The metal fingers of a school robot's gripper need a covering at their tips that holds smooth objects of up to 0.2 kg and does not scratch them. Each jaw is a bar 7 mm deep and 6 mm thick, with its end corners rounded, and the last 16 mm are to be covered. Its gripping face has one notch across the full thickness, 1.8 mm wide and 0.6 deep, centred 3 mm from where the covering begins. Two jaws press on the object with 4.8 N each, so the surface needs a friction of at least 0.2. Pupils will pull at it, and a worn one must be changed by hand, without glue. There are two on a robot and 4,000 are made a year.

Grip, softness and a glueless fit all point to an elastic cap. Silicone grips far better than the friction of 0.2 that the load needs, and it is moulded over a core in a small tool.

The pocket is 16 mm long and 6.9 × 5.9 mm, which is 0.1 mm under the jaw each way, so the cap stretches on and clings. Stretch alone would let it creep off under pulling. A bead inside, 3 mm from the mouth and about 0.55 mm high, therefore drops into the jaw's notch. Silicone is elastic enough to strip the bead off the core, and to let a worn cap be pulled off by hand.

The wall is 0.9 mm: soft to the object, yet thin enough that the two caps add only 1.8 mm between the jaws. Along the four long edges, where the outside is rounded by 1.9 mm over the pocket's square corners, it thins to 0.49 mm; a cap that pupils pull at will tear there first. The closed end is domed over 2.8 mm, so the tip has no edge to catch on the floor.

The part in build123d (millimetres):

```python
"""Tip sleeve. Its mouth is at z = 0."""

from build123d import *

FINGER_T = 3
JAW_W = 7
TIP_L, TIP_WALL, TIP_BEAD = 16, 0.9, 3  # a bead inside the sleeve sits in the jaw's notch
UP = (Align.CENTER, Align.CENTER, Align.MIN)


def outline(points, plane=Plane.XY):
    """The face inside the points; a third number rounds that corner."""
    area = sum(a[0] * b[1] - b[0] * a[1] for a, b in zip(points, [*points[1:], points[0]]))
    with BuildSketch() as sketch:
        Polygon(*[p[:2] for p in points[::1 if area > 0 else -1]], align=None)
        for x, y, radius in (p for p in points if len(p) == 3):
            fillet(sketch.vertices().sort_by_distance((x, y, 0))[0], radius)
    return plane * sketch.sketch.face()


BEAD = [(TIP_BEAD - 0.9, 0), (TIP_BEAD, 0.6), (TIP_BEAD + 0.9, 0)]
TIP_POCKET = (TIP_L, JAW_W - 0.1, 2 * FINGER_T - 0.1)  # a little under the jaw's size, so that it grips

with BuildPart() as sleeve:
    for rise, inset, radius in ((0, 0, 1.9), (1.6, 0.6, 2.2), (2.8, 2.2, 1.5)):  # the domed tip
        with BuildSketch(Plane.XY.offset(TIP_L + rise)):
            RectangleRounded(*[size + 2 * (TIP_WALL - inset) for size in TIP_POCKET[1:]], radius)
    loft()
    extrude(sleeve.faces().sort_by(Axis.Z)[0], TIP_L)
    Box(*TIP_POCKET[1:], TIP_L, align=UP, mode=Mode.SUBTRACT)
    extrude(outline([(depth - JAW_W / 2, z) for z, depth in BEAD], Plane.XZ), FINGER_T, both=True)

result = sleeve.part
```
